This is the deck inside the torso of a 2.1 kg walking robot. Two hip servos and the battery tray hang under it; the main board lies above. Datum: underside z = 0, torso middle x = y = 0, y rearward.

- Hip servos: rear faces on the underside, output axes at (±35, -7), tails forward. Case screws (2.2 mm tapping) lie 8.3 and 32.75 ahead of the axis, ±10.25 to the side. A 14 × 14 cover with the lead sockets, 12 to 26 ahead, and a 6 mm boss on the axis stand 3 proud.
- Each servo pushes up with 25 N and twists with up to 1.9 N m.
- Frame below: M3 at (±14.5, -43) and (±14.5, -2.5).
- Neck servo and its cup lift out upwards: 38 × 30 centred on y = -22.6, with a 9 wide rib forward to -43.3.
- Tray: M3 at (±47.9, 12) and (±47.9, 29).
- Board, 105 × 52: M3 at (±38.5, 7) and (±38.5, 51), underside at z = 6.5.
- Leads for left leg, right leg and head need anchoring.
- Shell inside: 115 wide; its back plate lies at y = 55.6.
- The shell's neck well, above, is open ahead of y = -0.5. Its floor is 59 wide; the floor's underside is at z = 10.5 over y = 0.6 and rises rearward at 25°. The gap below it, ahead of the board, must be closed.
- 100 a year.

Servos, frame and tray all meet one level face, so I make a flat plate in PLA, printed with its bosses up. It is 4 mm thick: 3 mm under the M3 heads that hold it to the frame, and 1 mm of recess.

The servos' raised covers drop into openings of 14.4 mm square. These go right through, so the openings key the servos against their twist and let the leads plug in from above. Four tapping screws hold each case, and a 6.4 mm hole clears the boss on its axis.

The opening for the neck cup follows its outline with 0.2 mm of play, except at the rib's front end, which has none. A shallow groove takes the neck servo's lead to the side.

Four 9 mm bosses lift the board 2.5 mm off the plate and hold brass inserts, since the board will come out for repair. Fully round, the two rear bosses would reach y = 55.5, only 0.1 mm short of the back plate, which the play of prints and screws can use up; so they are cut flat at y = 55, level with the board's rear edge. That leaves 0.6 mm to the back plate, and 2 mm of plastic behind the insert holes. Three small saddles, each with a way for a cable tie, anchor the two leg bundles and the head's loom. A low curb, 59 mm long and 6.25 mm high, stands ahead of the board and closes the gap under the well's floor to 0.2 mm. The plate is at most 106 mm wide, which leaves room at the shell.

The part in FreeCAD (millimetres):

```python
"""Upper frame. The deck: the yaw servos and the battery tray hang under it, the main board stands on it.

Heights count from the torso's underside; the deck's own underside is at z = 113.09."""

import math
import FreeCAD as App
import Part
from FreeCAD import Vector

THIGH_LEAN = 39
SHIN_LEAN = 28
LINK = 78  # thigh and shin, axis to axis
ANKLE_Y = -4
ANKLE_Z = 38
HIP_X, HIP_AHEAD = 35, 9.5  # yaw axis from the middle; pitch axis ahead of it
BELLY = 127  # underside of the torso; heights in the trunk count from here
NECK_Y, NECK_Z = -22.6, 131.7


def sin(degrees):
    return math.sin(math.radians(degrees))


def cos(degrees):
    return math.cos(math.radians(degrees))


KNEE_Y, KNEE_Z = ANKLE_Y + LINK * sin(SHIN_LEAN), ANKLE_Z + LINK * cos(SHIN_LEAN)
PITCH_Y, HIP_Z = KNEE_Y - LINK * sin(THIGH_LEAN), KNEE_Z + LINK * cos(THIGH_LEAN) - BELLY
HIP_Y = PITCH_Y + HIP_AHEAD
SERVO_TAIL = 35.1
SERVO_SIDE = 12.35
SERVO_FACE = 14.5
PAD_FROM = 12
PAD_TO = 26
PAD_SIDE = 7
NEAR, FAR, CASE_HOLE_Y = 8.3, {1: 29, -1: 32.75}, 10.25  # the STS3215's holes; the far row differs between its drive face (1) and its rear (-1)
REAR_ROWS = (NEAR, FAR[-1])
SHAFT_D = 6
DISC_FACE = 18
WALL = 2.4
COVER_WALL = 2
PLATE = 4.5
PLAY = 0.2
PLATE_OUT = DISC_FACE + PLATE
INSERT_D = 4
INSERT_HOLE = 6.5
BOSS_D = 9
M3 = (3.4, 6.2)  # clear, recess
TAPPER = (2.5, 4.6)
GRIP, THIN_GRIP, TAPPER_GRIP = 3, 2, 2  # plastic under the head: M3 x 8 and disc screws, M3 x 6, 2.2 x 6.5
TIE_BAR, TIE_WAY, SADDLE_L = (4.5, 3), (3.5, 2), 9  # the bar that it goes round, as wide as the bundle, and the way behind it
SADDLE_H = TIE_BAR[1] + TIE_WAY[1]
THIGH_OUT = SERVO_FACE + PLATE
CRADLE_T = 5
CRADLE_TOP = SERVO_TAIL + CRADLE_T
WELL_HALF = 27.5
YAW_SERVO_Z = HIP_Z + CRADLE_TOP + DISC_FACE
DECK_Z, DECK_T, DECK_HALF, DECK_Y = YAW_SERVO_Z + SERVO_FACE, 4, 53, (-47.5, 51)
CURB_Y, CURB_H = (0.6, 2.6), 6.25  # closes the gap between the deck and the well's floor, ahead of the board
POCKET_Y, POCKET_Z = (DECK_Y[0], 2), NECK_Z - SERVO_TAIL - WALL
MOUNT_HALF = SERVO_SIDE + PLAY + WALL
MOUNT_RIB_Y = -43.3
DECK_HOLES = [(x, y) for x in (BOSS_D / 2 - THIGH_OUT, THIGH_OUT - BOSS_D / 2) for y in (POCKET_Y[0] + BOSS_D / 2, POCKET_Y[1] - BOSS_D / 2)]
BATTERY = (86, 44, 19)
BATTERY_SWELL = 0.8
TRAY_X = (BATTERY[0] + BATTERY_SWELL) / 2
TRAY_HOLES = [(s * (TRAY_X + BOSS_D / 2), y) for s in (-1, 1) for y in (12, 29)]
BOARD_Y = 29
BOARD_LIFT = 2.5
BOARD_PITCH = (77, 44)
BOARD_Z = DECK_Z + DECK_T + BOARD_LIFT
BOARD_HOLES = [(sx * BOARD_PITCH[0] / 2, sy * BOARD_PITCH[1] / 2) for sx in (-1, 1) for sy in (-1, 1)]
BOARD_BACK = 55  # the board's rear edge; the rear bosses end level with it, clear of the back plate
LEG_TIE_AT, LOOM_TIE_AT = (39, -38), (43.5, -7.5)
SIDES = (1, -1)


def both(half):
    """The whole outline, from its half at +x."""
    return half + [(-x, y) for x, y in reversed(half)]


def span(half, middle=0):
    return middle - half, middle + half


def block(xs, ys, zs):
    return Part.makeBox(xs[1] - xs[0], ys[1] - ys[0], zs[1] - zs[0], Vector(xs[0], ys[0], zs[0]))


def rounds(spots, d, height):
    """A cylinder at each place, up its z or, with a negative height, down."""
    return [Part.makeCylinder(d / 2, abs(height), spot + Vector(0, 0, min(height, 0))) for spot in spots]


def screw_holes(screws, kind, grip, sink):
    """Clearance under the heads of these screws, and a counterbore above."""
    clear, recess = kind
    return rounds(screws, clear, -grip) + rounds(screws, recess, sink)


def round_corners(plate, radius):
    """The plate with its upright edges rounded."""
    return plate.makeFillet(radius, [e for e in plate.Edges if e.BoundBox.ZLength > DECK_T / 2])


def tie_saddle(x, y, z):
    """A saddle on a face at height z, with a way for a tie through it; the bundle lies on it, along its y."""
    half = TIE_BAR[0] / 2
    saddle = block(span(half, x), span(SADDLE_L / 2, y), (z, z + SADDLE_H))
    return saddle.cut(block(span(half + 1, x), span(TIE_WAY[0] / 2, y), (z - 1, z + TIE_WAY[1])))


def case_screws(s):
    """Screws into the rear of the yaw servo on side s."""
    return [Vector(s * HIP_X + t * CASE_HOLE_Y, HIP_Y - row, DECK_Z + TAPPER_GRIP) for row in REAR_ROWS for t in SIDES]


def pad_notch(s):
    """The room for a servo's raised covers, through both sides; it keys the servo."""
    return block(span(PAD_SIDE + PLAY, s * HIP_X), (HIP_Y - PAD_TO - PLAY, HIP_Y - PAD_FROM + PLAY), span(PLATE_OUT + 1, YAW_SERVO_Z))


DECK_SCREWS = [Vector(x, y, DECK_Z + GRIP) for x, y in DECK_HOLES]
TRAY_SCREWS = [Vector(x, y, DECK_Z + THIN_GRIP) for x, y in TRAY_HOLES]
DECK_TIES = [*both([LEG_TIE_AT]), LOOM_TIE_AT]


def mount_room(play=0):
    zs = (POCKET_Z, BOARD_Z)
    return [
        block(span(THIGH_OUT + play), span(MOUNT_HALF + play, NECK_Y), zs),
        block(span(BOSS_D / 2 + play), (MOUNT_RIB_Y, NECK_Y), zs),
    ]


outline = both([(DECK_HALF - 3, DECK_Y[0] + 3), (DECK_HALF - 3, -4), (DECK_HALF, 4), (DECK_HALF, 36), (45, DECK_Y[1])])
points = [Vector(x, y, DECK_Z) for x, y in outline]
plate = Part.Face(Part.makePolygon(points + points[:1])).extrude(Vector(0, 0, DECK_T))
deck = round_corners(plate, 3)
tongue = round_corners(block(span(THIGH_OUT), (DECK_Y[0], DECK_Y[0] + 8), (DECK_Z, DECK_Z + DECK_T)), 2)
bosses = rounds([Vector(x, BOARD_Y + y, DECK_Z) for x, y in BOARD_HOLES], BOSS_D, DECK_T + BOARD_LIFT)
deck = deck.fuse([tongue] + bosses).removeSplitter()
deck = deck.cut(block(span(DECK_HALF), (BOARD_BACK, BOARD_BACK + BOSS_D), (DECK_Z - 1, BOARD_Z + 1)))  # flats on the rear bosses
curb = block(span(WELL_HALF + COVER_WALL), CURB_Y, (DECK_Z, DECK_Z + DECK_T + CURB_H))
deck = deck.fuse(curb).removeSplitter()

deck = deck.cut(mount_room(PLAY))
deck = deck.cut(block((-HIP_X, 0), span(2.5, NECK_Y), (DECK_Z + DECK_T - 1, BOARD_Z)))  # groove for the neck servo's lead
for s in SIDES:
    deck = deck.cut(pad_notch(s))
    deck = deck.cut(rounds([Vector(s * HIP_X, HIP_Y, DECK_Z)], SHAFT_D + 2 * PLAY, DECK_T))
    deck = deck.cut(screw_holes(case_screws(s), TAPPER, TAPPER_GRIP, DECK_T - TAPPER_GRIP))
deck = deck.cut(screw_holes(DECK_SCREWS, M3, GRIP, DECK_T - GRIP))
deck = deck.cut(screw_holes(TRAY_SCREWS, M3, THIN_GRIP, DECK_T - THIN_GRIP))
deck = deck.cut(rounds([Vector(x, BOARD_Y + y, BOARD_Z) for x, y in BOARD_HOLES], INSERT_D, -INSERT_HOLE))
deck = deck.fuse([tie_saddle(x, y, DECK_Z + DECK_T) for x, y in DECK_TIES])

result = deck.removeSplitter()
Part.show(result)
```
